- Holds a reflective sensor over a turning drum, so that a wafer flipper can find its zero position.
- Datum: sensor's back face at x = 0, top of the upright at y = 0, centre line at z = 0; x runs rearward, in millimetres.
- Sensor: 16 wide, 48 high from y = 0, 10 g. Two M2.5 x 12 screws pass its 7 mm body at y = 9.5, z = ±5.
- Its plug leaves the back at y = 19.5 to 24.5 and must stay free.
- Upright: flat top from x = 54 to 66, with M3 threads at x = 60, z = ±4.5.
- Lead clip: one M4 screw at x = 41, from above.
- Screw heads on the drum pass below, up to y = -3.3.
- Withstand a careless 20 N push at the sensor.
- Clean room; 60 a year.

The sensor stands 54 mm in front of the upright, so this is a short cantilever with an upturned end. I mill it from 6061 as an L profile, 16 wide like the sensor and 5 thick throughout. A 20 N push on the sensor's front edge gives 20 × 48 = 960 N mm at the clip's M4 hole, the weakest section, and 960 / 50 = 19 MPa, far below what the alloy takes.

Five millimetres also suits the threads: the M2.5 screws have exactly 5 left after the sensor's body, and the clip's M4 gets seven turns.

The leg stops at 17 high, 2.5 under the plug, so the lead runs back over it to the clip. The underside is flat at the level of the upright's top and keeps 3.3 from the screw heads that pass below. The inner corner has a radius of 2.5, which a small cutter leaves. The holes are drilled in a jig after milling.

The part in build123d (millimetres):

```python
"""Home bracket. Reaches over the drum. Origin behind the sensor, level with the upright's crown."""

import math
from build123d import *

WAFER_R, WAFER_Y = 100, 29  # SEMI M1 wafer, 200 x 0.725, and its centre
DRUM_Y = WAFER_Y + WAFER_R + 5      # the drum's face clears the wafer's rim
PITCH = {2: 0.4, 2.5: 0.45, 3: 0.5, 4: 0.7, 5: 0.8, 6: 1}
CLEAR = {2: 2.4, 2.5: 2.9, 3: 3.4, 4: 4.5, 5: 5.5}
UPRIGHT_Y, UPRIGHT_T = 208, 12                                  # place and thickness
BACK_Y = UPRIGHT_Y + UPRIGHT_T
HOME_Y = DRUM_Y + 13
HOME_W = 16
HOME_T = 7
HOME_BRACKET_T = 5
HOME_SCREWS = (-5, 5)
HOME_SCREW_UP = 9.5
HOME_FOOT_SCREWS, HOME_LEG = (-4.5, 4.5), 17                    # the sensor's lead passes over the bracket's leg
HOME_CLIP_Y = UPRIGHT_Y - 13
HOLE_TABLE = []     # each hole that has been cut, for the drilling programs


def edge(point, outward):
    return Plane(point, z_dir=outward).location


def hole(places, outline, **row):
    """Cuts a turned outline (radius, depth) at each place, whose z points out of the metal."""
    corners = [(0, 0, 0), *((r, 0, -depth) for r, depth in outline)]
    with Locations(*places):
        add(Solid.revolve(Face(Wire.make_polygon(corners)), 360, Axis.Z), mode=Mode.SUBTRACT)
    HOLE_TABLE.extend(dict(row, place=place) for place in places)


def drill_end(d, depth, through):
    return [(d / 2, depth), (0, depth + (0 if through else 0.3 * d))]


def drilled(places, d, depth):
    hole(places, [(d / 2, 0), *drill_end(d, depth, True)], kind="drill", d=d, depth=depth, through=True)


def tapped(places, size, depth, through=False):
    core = size - PITCH[size]
    end = drill_end(size, depth, True) if through else [(size / 2, depth), (core / 2, depth), *drill_end(core, depth + 2 * PITCH[size], False)]
    hole(places, [(size / 2, 0), *end], kind="tap", d=size, depth=depth, through=through)


def near(vertices, points):
    return [v for v in vertices if any(math.dist((v.X, v.Y), p) < 0.01 for p in points)]


reach, high, t = BACK_Y - HOME_Y - HOME_T, HOME_LEG, HOME_BRACKET_T
with BuildPart() as bracket:
    with BuildSketch() as outline:
        Polygon((0, 0), (reach, 0), (reach, t), (t, t), (t, high), (0, high), align=None)
        fillet(near(outline.vertices(), [(t, t)]), 2.5)
        fillet(near(outline.vertices(), [(0, 0), (t, high), (reach, t)]), 2)
    extrude(amount=HOME_W / 2, both=True)
    drilled([edge((reach - UPRIGHT_T / 2, t, z), (0, 1, 0)) for z in HOME_FOOT_SCREWS], CLEAR[3], t)
    tapped([edge((0, HOME_SCREW_UP, z), (-1, 0, 0)) for z in HOME_SCREWS], 2.5, t, True)
    tapped([edge((HOME_CLIP_Y - HOME_Y - HOME_T, t, 0), (0, 1, 0))], 4, t, True)

result = bracket.part
```
